Cables for a robot's wrist run through a reducer whose hollow shaft spins at up to 3,750 rpm, and they must never touch it while they twist by ±190°. Measured back from the mounting face on the forearm side, there is an 18 mm hole through the wall, chamfered by 0.5 mm at that face, then the spinning bore of 19 mm from 10 to 70.5 mm, and six screw heads that spin with it, which reach to 73.5 mm and leave 20 mm free; two M3 threads lie on a 26 mm circle in the face, and screw heads beyond them leave 34.5 mm free. The cable bundle is about 7 mm thick where it is clipped, some grease may reach it, and 2,000 robots a year each take one.

A still liner between cables and shaft solves this, held by a flange on the forearm side. I mould it in acetal, which is slippery for the cables and unharmed by grease.

It reaches 75 mm back, 4.5 mm past the end of the spinning bore and 1.5 mm past the screw heads that spin with it. The wall is 1.2 mm. Outside it measures 17.8 mm at the flange, which passes the 18 mm hole and stays 0.6 mm off the shaft all round. From there its radius tapers by 0.01 mm per millimetre, inside and out, so that it comes off its long core pin. The free end, which can sway most, gains clearance: 1.3 mm where the spinning bore ends. Inside, 13.9 mm remain at the narrowest point, about twice the bundle.

The mouth has a 1.8 mm radius, because the cables rub there as they twist, and a 0.6 mm radius under the flange, which the hole's chamfer clears, spares the corner a sharp notch where the wall grows from 1.2 to 2 mm. The free end's inner edge has a 0.5 mm radius, because the cables twist across it too and would chafe on a square one. The flange is 33 mm across and 2 mm thick, inside the ring of screw heads.

The model, in build123d:

```python
"""J4 cable tube."""

import math
from collections import namedtuple
from build123d import *

def polar(radius, angle, at=(0, 0)):
    return at[0] + radius * math.cos(math.radians(angle)), at[1] + radius * math.sin(math.radians(angle))


def bolt_circle(diameter, count, start=0, at=(0, 0)):
    return [polar(diameter / 2, start + 360 * k / count, at) for k in range(count)]


PITCH = {2.5: 0.45, 3: 0.5, 4: 0.7, 5: 0.8, 6: 1, 8: 1.25, 10: 1.5}  # ISO metric coarse
CLEAR = {2.5: 2.9, 3: 3.4, 4: 4.5, 5: 5.5, 6: 6.6}
POINT = math.tan(math.radians(20))  # of a 140 degree drill
Unit = namedtuple("Unit", "flange thick circle count screw body depth face end bore shaft output out_circle out_count out_screw hub hub_circle")
UNIT_17 = Unit(84, 7, 74, 12, 3, 64, 28.5, 20, 35.5, 19, 24, 54, 40, 12, 3, 32, 25.5)


def point(axis, spot, level):
    u, v = spot
    return {"X": Vector(level, u, v), "Y": Vector(u, level, v), "Z": Vector(u, v, level)}[axis[-1]]


def sense(up):
    return -1 if up[0] == "-" else 1


def plane(axis, level=0):
    return {"X": Plane.YZ.offset(level), "Y": Plane.XZ.offset(-level), "Z": Plane.XY.offset(level)}[axis[-1]]


def seat(up, level=0, spot=(0, 0)):
    """A place on a face, with its z along up."""
    return Plane(point(up, spot, level), point(up, (1, 0), 0), point(up, (0, 0), sense(up))).location


def corners(points):
    """The circles that round the corners (u, v, radius) of an anticlockwise polygon."""
    circles = []
    for before, (u, v, radius), after in zip(points[-1:] + points[:-1], points, points[1:] + points[:1]):
        heading = math.atan2(v - before[1], u - before[0])
        turn = math.remainder(math.atan2(after[1] - v, after[0] - u) - heading, math.tau)
        radius = math.copysign(radius, turn)
        circles.append((*polar(radius / math.cos(turn / 2), math.degrees(heading + turn / 2) + 90, (u, v)), radius))
    return circles


def oblong(u0, u1, v0, v1, radius):
    return corners([(u0, v0, radius), (u1, v0, radius), (u1, v1, radius), (u0, v1, radius)])


def arcs(circles, inset=0):
    """Start, middle and end of each arc of the outline that runs anticlockwise round circles, straight between them."""
    if len(circles) == 1:
        return [[polar(circles[0][2] - inset, start + angle, circles[0]) for angle in (0, 90, 180)] for start in (0, 180)]
    normals = [math.degrees(math.atan2(d - b, c - a) - math.acos((r - s) / math.hypot(c - a, d - b)))
               for (a, b, r), (c, d, s) in zip(circles, circles[1:] + circles[:1])]
    found = []
    for k, (u, v, radius) in enumerate(circles):
        sweep_angle = (normals[k] - normals[k - 1]) % math.copysign(360, radius)
        found.append([polar(radius - inset, normals[k - 1] + f * sweep_angle, (u, v)) for f in (0, 0.5, 1)])
    return found


def chain(bends):
    """The closed line through arcs (start, middle, end), straight where they don't meet."""
    edges = []
    for (start, middle, end), following in zip(bends, bends[1:] + bends[:1]):
        if math.dist(start, end) > 0.001:
            edges.append(Edge.make_three_point_arc(start, middle, end))
        if math.dist(end, following[0]) > 1e-6:
            edges.append(Edge.make_line(end, following[0]))
    return Wire(edges)


def outline(circles, inset=0, on=Plane.XY):
    return on * Face(chain(arcs(circles, inset)))


def prism(circles, axis, start, end, inset=0):
    with BuildPart() as body:
        extrude(outline(circles, inset, plane(axis, start)), amount=end - start, dir=point(axis, (0, 0), 1))
    return body.part


def revolved(points, axis="Z", spot=(0, 0)):
    """A round body from its half section, anticlockwise: (radius, level) or (radius, level, corner radius)."""
    with BuildPart() as body:
        revolve(outline(corners([(*p, 0)[:3] for p in points]), on=Plane.XZ), Axis.Z)
    return body.part.moved(seat("+" + axis, 0, spot))


Cut = namedtuple("Cut", "kind name up spots size top floor cored mouth", defaults=(0, None))


def drilled(name, up, spots, diameter, top, floor):
    return Cut("drill", name, up, spots, diameter, top, floor)


def pilot_hole(cut):
    """Diameter and full depth of the hole that is drilled first."""
    depth = abs(cut.top - cut.floor)
    if cut.kind == "tap":
        return round(cut.size - PITCH[cut.size], 2), depth + 1.6 * PITCH[cut.size]
    return (cut.size - 0.2, depth + 0.7) if cut.kind == "ream" else (cut.size, depth)


def taken_by(cut, frame):
    """The solids that a feature takes away."""
    if cut.kind in ("face", "pocket"):
        return [prism(oblong(*(*cut.size, 0)[:5]), cut.up[1], cut.floor, cut.top).moved(frame)]
    radius, depth = cut.size / 2, abs(cut.top - cut.floor)
    if cut.kind == "slot":
        return [prism([(*spot, radius) for spot in cut.spots], cut.up[1], cut.floor, cut.top).moved(frame)]
    if cut.kind in ("undercut", "groove"):
        return [revolved([(radius, -depth), (cut.cored / 2, -depth), (cut.cored / 2, 0), (radius, 0)]).moved(frame * seat(cut.up, cut.top))]
    section = [(0, -depth), (radius, -depth)]
    if cut.kind in ("drill", "ream", "tap"):
        first, deep = pilot_hole(cut)
        section = [(0, -deep - POINT * first / 2), (first / 2, -deep)] + [(first / 2, -depth), (radius, -depth)] * (first < cut.size)
    section += [(radius, -cut.mouth), (radius + cut.mouth, 0)] if cut.mouth else [(radius, 0)]
    tool = revolved(section + [(0, 0)])
    return [tool.moved(frame * seat(cut.up, cut.top, spot)) for spot in cut.spots]


def machine(cuts, frame=Location()):
    """Cuts the features from the part that is being built, side by side."""
    for up in dict.fromkeys(cut.up for cut in cuts):
        add([tool for cut in cuts if cut.up == up for tool in taken_by(cut, frame)], mode=Mode.SUBTRACT)


LINER_FLANGE, LINER_WALL, LINER_TAPER = 2, 1.2, 0.01
LINER_ROOT = LINER_WALL / 2  # radius under the flange; the mouth is rounded with one wall more


def cable_tube(unit, screw_circle, length):
    """Section, with its corner radii, and holes of the liner that keeps the harness off a reducer's spinning shaft."""
    outer, flange = unit.bore / 2 - 0.6, screw_circle / 2 + 3.5
    tip, mouth = outer - LINER_TAPER * length, outer - LINER_WALL + LINER_TAPER * LINER_FLANGE
    return ([(mouth, LINER_FLANGE, LINER_ROOT + LINER_WALL), (tip - LINER_WALL, -length, 0.5), (tip, -length, 0.3), (outer, 0, LINER_ROOT), (flange, 0), (flange, LINER_FLANGE, 0.3)],
            [drilled("screws", "+Z", bolt_circle(screw_circle, 2), CLEAR[3], LINER_FLANGE, -0.5)])


J4_TUBE = cable_tube(UNIT_17, 26, 75)


def moulded(section, cuts):
    with BuildPart() as piece:
        add(revolved(section))
        machine(cuts)
    return piece.part


result = moulded(*J4_TUBE)
```
